On each end of a skateboard's axle, the inner row of wheel balls rolls on this piece. The datum is the end face of the axle's aluminium housing, 14.5 mm across, against which it seats. The axle is 7.94 mm across; ten balls of 4.76 mm have their centres 6 mm out from the datum on a circle of 16.2 mm, and touch at 45 degrees. The surrounding race has a 21 mm bore. With the wheel off and this piece held in place, the greased balls must not fall out past it. It may see up to 500 N, with thrust toward the housing, in oil and some grit. Make 80,000 a year.

Balls need a hard track, but a ring this thin should stay tough inside. So 16MnCr5 is turned from bar, case hardened, and ground on track, bore and back.

The 8 mm bore slides over the axle. The nose is 11.3 across, which leaves a wall of about 1.7 and so a softer core within the case. The track has a radius of 2.5, just over the ball's, and rises to a shoulder 14.6 across that takes the thrust and passes it to the housing's end.

That shoulder leaves a gap of 3.2 mm to the 21 mm race, less than a ball, so the row stays shut in as long as the cone is held against it. The whole cone is 7 long: 6 from back to ball centres, and 1 of nose beyond them.

CAD program (FreeCAD, mm):

```python
"""Inner cone."""

from math import cos, radians, sin
import FreeCAD as App
import Part
from FreeCAD import Vector

HOUSING_L = 56
WHEEL_Y = 26
BALL_D = 4.76
TRACK_R = 2.5
ROW_IN = 8
CONTACT_ANGLE, END_PLAY = 45, 0.1
CUP_BORE = 21
CONE_D, CONE_BORE, CONE_NOSE = 14.6, 8, 1
TRACK_SHIFT = (TRACK_R - BALL_D / 2) * cos(radians(CONTACT_ANGLE))  # from a ball's centre to a track's, radially
TRACK_DEPTH = TRACK_R - (TRACK_R - BALL_D / 2) * sin(radians(CONTACT_ANGLE)) + END_PLAY / 4  # from a ball's centre to the floor of its cup or cone
BALL_CIRCLE_R = CUP_BORE / 2 - TRACK_R + TRACK_SHIFT
NOSE_R = BALL_CIRCLE_R + TRACK_SHIFT - TRACK_R
INNER_CONE_L = WHEEL_Y + ROW_IN - HOUSING_L / 2
length = INNER_CONE_L
bore = CONE_BORE

floor_z = length - TRACK_DEPTH
track_x = NOSE_R + TRACK_R
track_z = floor_z + TRACK_R
start = Vector(NOSE_R, 0, track_z)
middle = Vector(track_x - TRACK_R * cos(radians(45)), 0, track_z - TRACK_R * sin(radians(45)))
end = Vector(track_x, 0, floor_z)
corner_low = Vector(NOSE_R + CONE_D, 0, floor_z)
corner_high = Vector(NOSE_R + CONE_D, 0, floor_z + CONE_D)
corner_nose = Vector(NOSE_R, 0, floor_z + CONE_D)

track = Part.Wire([
    Part.Arc(start, middle, end).toShape(),
    Part.LineSegment(end, corner_low).toShape(),
    Part.LineSegment(corner_low, corner_high).toShape(),
    Part.LineSegment(corner_high, corner_nose).toShape(),
    Part.LineSegment(corner_nose, start).toShape(),
])
groove = Part.Face(track).revolve(Vector(0, 0, 0), Vector(0, 0, 1), 360)

race = Part.makeCylinder(CONE_D / 2, length + CONE_NOSE)
race = race.cut(Part.makeCylinder(bore / 2, length + CONE_NOSE))
race = race.cut(groove)

result = race
Part.show(result)
```
